Background: a servo motor's encoder has its own spindle, driven by the motor shaft through a sliding coupling. Two of these hubs face each other with a floating plastic disc between them, turned 90° to one another. The disc will be cut to suit the hubs.

Requirements:
- Fits either an 8 mm shaft stub or the encoder's 8.005 mm spindle end, each reaching 5.8 mm in, and never slips.
- On the encoder it is pressed home against a small bearing's inner ring, 10.6 mm outside, and must touch nothing else there.
- The hubs' outer faces are 18 mm apart. The disc is 16 mm in diameter and 5 mm thick, and keeps 1 mm of play along the shaft.
- After service the coupling may close at one angle only.
- It drives only a light spindle, up to 4500 r/min, in a 21 mm bore that narrows to 19.2 mm at the bearing.
- 120,000 a year.

One hub serves both shafts, which makes it a bar job: 11SMnPb30 turned, reamed and parted off, then tumbled and blackened. Only the lugs need milling.

The 7.98 mm bore is 0.02 mm tight on the stub, so there is no screw to work loose or upset the balance. A 0.3 mm chamfer starts it on the shaft.

The pressing face is a nose of 10.4 mm diameter, 0.5 mm high. It bears inside the 10.6 mm inner ring and keeps the 16 mm body off the bearing's outer ring.

The body is 6 mm long. Two of them in 18 mm leave 6 mm for the 5 mm disc, which gives the 1 mm of play.

Two lugs, 3 mm high, stand on opposite sides. One is 5 mm wide and the other 3 mm. Equal lugs would also close half a turn out, and the encoder would then report a wrong angle.

CAD program (build123d, mm):

```python
"""Coupling hub."""

from functools import cache
from build123d import *

LEAD_IN = 0.5
HUB_FIT = 0.02
STUB = 8
COUPLING = 16
HUB_LENGTH = 6
LUG_HEIGHT = 3
WIDE_LUG, NARROW_LUG = 5, 3  # the coupling closes at one angle only, so a refitted encoder keeps its commutation offset


def outline(points, plane=Plane.XY):
    """A polygon; a third number rounds that corner."""
    with BuildSketch() as sketch:
        with BuildLine():
            Polyline([p[:2] for p in points], close=True)
        make_face()
        for radius in sorted({p[2] for p in points if len(p) > 2}):
            spots = [Vector(p[:2]) for p in points if p[2:] == (radius,)]
            fillet([v for v in sketch.vertices() if any((Vector(v) - s).length < 1e-5 for s in spots)], radius)
    face = sketch.face()
    return plane * (face if face.normal_at().Z > 0 else -face)


def section(points):
    """Half of a round piece, as radius and z."""
    return outline(points, Plane.XZ)


NOSE = 10.4  # bears on a 688's inner ring only
HUB_BORE = STUB - HUB_FIT


def hub_points():
    """The coupling hub's outline from its nose, as radius and z."""
    return [(NOSE / 2, 0), (NOSE / 2, LEAD_IN), (COUPLING / 2, LEAD_IN), (COUPLING / 2, HUB_LENGTH + LUG_HEIGHT)]


@cache
def make_coupling_hub():
    with BuildPart() as hub:
        revolve(section([(HUB_BORE / 2, 0.3), (HUB_BORE / 2 + 0.3, 0), *hub_points(), (HUB_BORE / 2, HUB_LENGTH + LUG_HEIGHT)]))
        with BuildSketch(Plane.XY.offset(HUB_LENGTH)):
            Circle(COUPLING)
            Rectangle(WIDE_LUG, COUPLING / 2 + 1, align=(Align.CENTER, Align.MIN), mode=Mode.SUBTRACT)
            Rectangle(NARROW_LUG, COUPLING / 2 + 1, align=(Align.CENTER, Align.MAX), mode=Mode.SUBTRACT)
        extrude(amount=LUG_HEIGHT, mode=Mode.SUBTRACT)
    return hub.part


result = make_coupling_hub()
```
